Between a servo motor and the strain wave reducer above it, a robot's shoulder needs a part that centres one on the other and seals grease in at the motor's face. The motor has a 50 mm pilot 3 mm high, four M5 screws on a 70 mm circle and a 30 mm long shaft that must end 18 mm above the reducer's face; the reducer has a 56 mm pilot 3 mm deep and eight M5 screws on an 82 mm circle, which run on through this part into the base. The reducer brings its own O-ring, 58 x 1.5 mm, which seals against this part's upper face. This part and the reducer sit in a 93 mm bore. The screws clamp against 73 N·m at peak, while the motor itself reacts with 1.5 N·m; 1,200 are made a year.

Shaft and reducer have to share one axis, so both pilots are bored in a single chucking. That makes it a turned disc, in 6061-T6.

The shaft's length fixes the thickness: 30 - 18 = 12 mm. From the reducer's side the bore is 56 mm for 4 mm, then 50 mm down to the motor. Each pilot is 3 mm high, so neither bottoms. The outside is 0.04 mm under the 93 mm bore, which locates it in the base.

The eight reducer holes are plain 5.5 mm, since those screws clamp the stack to the base. The four motor holes are tapped M5 right through and lie midway between them, with more than 10 mm of metal to the nearest. A groove 1.2 mm deep in the motor's face takes a 53 x 1.5 mm O-ring. It lies inside the motor's screw circle, as the reducer's own O-ring does on the upper face, so grease can't creep out along the threads from either end.

CAD program (CadQuery, mm):

```python
"""Shoulder flange."""

import cadquery as cq

CLEAR = {3: 3.4, 4: 4.5, 5: 5.5, 6: 6.6, 8: 9}
LEAD_IN = 0.5
FIT = 0.04  # off every spigot
LARGE = dict(pilot=50, spigot=3, circle=70)
GEAR_20 = dict(flange=93, pilot=56, circle=82, screws=8, start=22.5)
GEAR_SPIGOT = 3
MOTOR_FLANGE_T = 12
CORD, GROOVE, GROOVE_W, MOTOR_SEAL = 1.5, 1.2, 2, 53  # O-rings


def seal_groove(bore, z):
    """For an O-ring of this bore in a flat face, up from z."""
    return (
        cq.Workplane("XY", origin=(0, 0, z))
        .circle((bore + CORD + GROOVE_W) / 2)
        .circle((bore + CORD - GROOVE_W) / 2)
        .extrude(GROOVE)
    )


def flange_profile(gear):
    """Motor flange: z = 0 is the reducer's face. One end takes the reducer's pilot, the other the motor's."""
    r, gear_r, motor_r, c, t = (gear["flange"] - FIT) / 2, gear["pilot"] / 2, LARGE["pilot"] / 2, LEAD_IN, MOTOR_FLANGE_T
    step = -GEAR_SPIGOT - 1 if gear_r > motor_r else LARGE["spigot"] + 1 - t
    return [(gear_r + c, 0), (gear_r, -c), (gear_r, step), (motor_r, step), (motor_r, c - t), (motor_r + c, -t), (r - c, -t), (r, c - t), (r, -c), (r - c, 0)]


flange = (
    cq.Workplane("XZ")
    .polyline(flange_profile(GEAR_20))
    .close()
    .revolve(360, (0, 0), (0, 1))
    .cut(seal_groove(MOTOR_SEAL, -MOTOR_FLANGE_T))
    .copyWorkplane(cq.Workplane("XY"))
    .polarArray(GEAR_20["circle"] / 2, GEAR_20["start"], 360, GEAR_20["screws"])
    .hole(CLEAR[5])
    .copyWorkplane(cq.Workplane("XY"))
    .polarArray(LARGE["circle"] / 2, 45, 360, 4)
    .hole(5)
)

result = flange
```
